The hollow shaft of a ring-shaped motor: 6 Nm peak, 2,700 rpm. Heights are z from the joint's mounting face; the rear is negative.

From front to rear it meets:

- a sun gear with a 10 mm shank, 7.5 mm long, entering at −45.3;
- a lip seal for a 14 mm shaft, −45.9 to −48.9;
- a ball bearing, 15 mm bore, −50 to −55, pushed rearward by a 24 N spring;
- the rotor cup's floor, 2 mm thick with a 24 mm hole, rear face at −61.5, to be fixed for good;
- a ball bearing, 30 mm bore, −62 to −66;
- an encoder ring, 15 mm bore, −65 to −66.2.

Inside the rear end sit a seal, 11 mm outside, −60 to −62, and a bearing, 13 mm outside, −62.2 to −66.2. Both ride on a 7 mm tube that passes through at another speed.

The rotor's air gap is 0.4 mm, so it must run true. 5,000 a year.

Running true decides how this shaft is made. It is turned from tempered 42CrMo4, then the seal land and both bearing seats are ground in one holding. Strength is no issue: with a 10 mm bore in a 14 mm neck, 6 Nm gives about 15 MPa.

Diameters grow from the front toward a 32 mm collar, so sun, front bearing and cup all go on from that end. The collar is 0.5 mm thick; the cup rests on its front and the rear bearing on its back. A knurl on the 24 mm seat drives the cup, and the seat's front edge is staked over it.

A taper leads from the 14 mm seal land up to the 15 mm seat and guides the bearing on. At the rear, a thin sleeve carries the encoder ring outside and the tube's bearing inside, with about 1 mm of wall between them.

The model, in CadQuery:

```python
"""Rotor shaft. The yoke's seat is knurled, and drawn with its edge staked over the yoke."""

import math
import cadquery as cq

EDGE = 0.3
SLIP = 0.04
BOND = 0.025
SEAT = 0.003
KNURL = 0.08  # what a knurl's crests stand over their bore
FRONT_BEARING, FRONT_BEARING_Z = (15, 24, 5), -55
REAR_BEARING, REAR_BEARING_Z = (30, 37, 4), -66
TUBE_BEARING, TUBE_BEARING_Z = (7, 13, 4), -66.2
INPUT_SEAL = (14, 18, 3)
TUBE_SEAL, TUBE_SEAL_Z = (7, 11, 2), -62
SUN_1_SHANK_D = 10
FLOOR_REAR_Z = -67.5
YOKE_T = 2
YOKE_SEAT_D = 24
YOKE_STAKE = 0.5
SHAFT_FRONT_Z, SEAL_LAND_Z, WEB_REAR_Z, SHAFT_HUB_Z = -45.3, -48.8, -61.5, -65
WEB_FRONT_Z = WEB_REAR_Z + YOKE_T
CODE_RING = (15, 29, 1.2)
CHIP, CHIP_GAP = (5, 5, 0.9), 0.4
ROTOR_RING_Z = FLOOR_REAR_Z + CHIP[2] + CHIP_GAP


def broken(corners):
    """The (diameter, z) points of a turned section; a third number on a corner is its chamfer."""
    points = []
    for before, corner, after in zip(corners[-1:] + corners[:-1], corners, corners[1:] + corners[:1]):
        d, z, *size = corner
        for other in (before, after) if size else ():
            share = size[0] / math.hypot((other[0] - d) / 2, other[1] - z)
            points.append((d + (other[0] - d) * share, z + (other[1] - z) * share))
        if not size:
            points.append((d, z))
    return points


def section(corners):
    """The half section of a turned piece, to be revolved about z."""
    return cq.Workplane("XZ").polyline([(d / 2, z) for d, z in broken(corners)]).close()


TUBE_BEARING_FRONT_Z, REAR_BEARING_FRONT_Z = TUBE_BEARING_Z + TUBE_BEARING[2], REAR_BEARING_Z + REAR_BEARING[2]
ROTOR_SHAFT = [
    (SUN_1_SHANK_D, SHAFT_FRONT_Z, 0.2), (INPUT_SEAL[0] - 1, SHAFT_FRONT_Z), (INPUT_SEAL[0], SHAFT_FRONT_Z - 1), (INPUT_SEAL[0], SEAL_LAND_Z),
    (FRONT_BEARING[0] + SEAT, SEAL_LAND_Z - 0.8), (FRONT_BEARING[0] + SEAT, FRONT_BEARING_Z),
    (FRONT_BEARING[0] + 2.5, FRONT_BEARING_Z), (FRONT_BEARING[0] + 2.5, WEB_FRONT_Z), (YOKE_SEAT_D + 2 * YOKE_STAKE, WEB_FRONT_Z),
    (YOKE_SEAT_D + KNURL, WEB_FRONT_Z - YOKE_STAKE), (YOKE_SEAT_D + KNURL, WEB_REAR_Z),
    (REAR_BEARING[0] + 2, WEB_REAR_Z), (REAR_BEARING[0] + 2, REAR_BEARING_FRONT_Z), (REAR_BEARING[0] + SEAT, REAR_BEARING_FRONT_Z), (REAR_BEARING[0] + SEAT, SHAFT_HUB_Z, EDGE),
    (CODE_RING[0] - SLIP, SHAFT_HUB_Z), (CODE_RING[0] - SLIP, ROTOR_RING_Z, 0.2), (TUBE_BEARING[1] + BOND, ROTOR_RING_Z, EDGE), (TUBE_BEARING[1] + BOND, TUBE_BEARING_FRONT_Z),
    (TUBE_SEAL[1], TUBE_BEARING_FRONT_Z, 0.2), (TUBE_SEAL[1], TUBE_SEAL_Z + TUBE_SEAL[2]), (SUN_1_SHANK_D, TUBE_SEAL_Z + TUBE_SEAL[2])]

shaft = section(ROTOR_SHAFT).revolve(360, (0, 0, 0), (0, 1, 0))

result = shaft
```
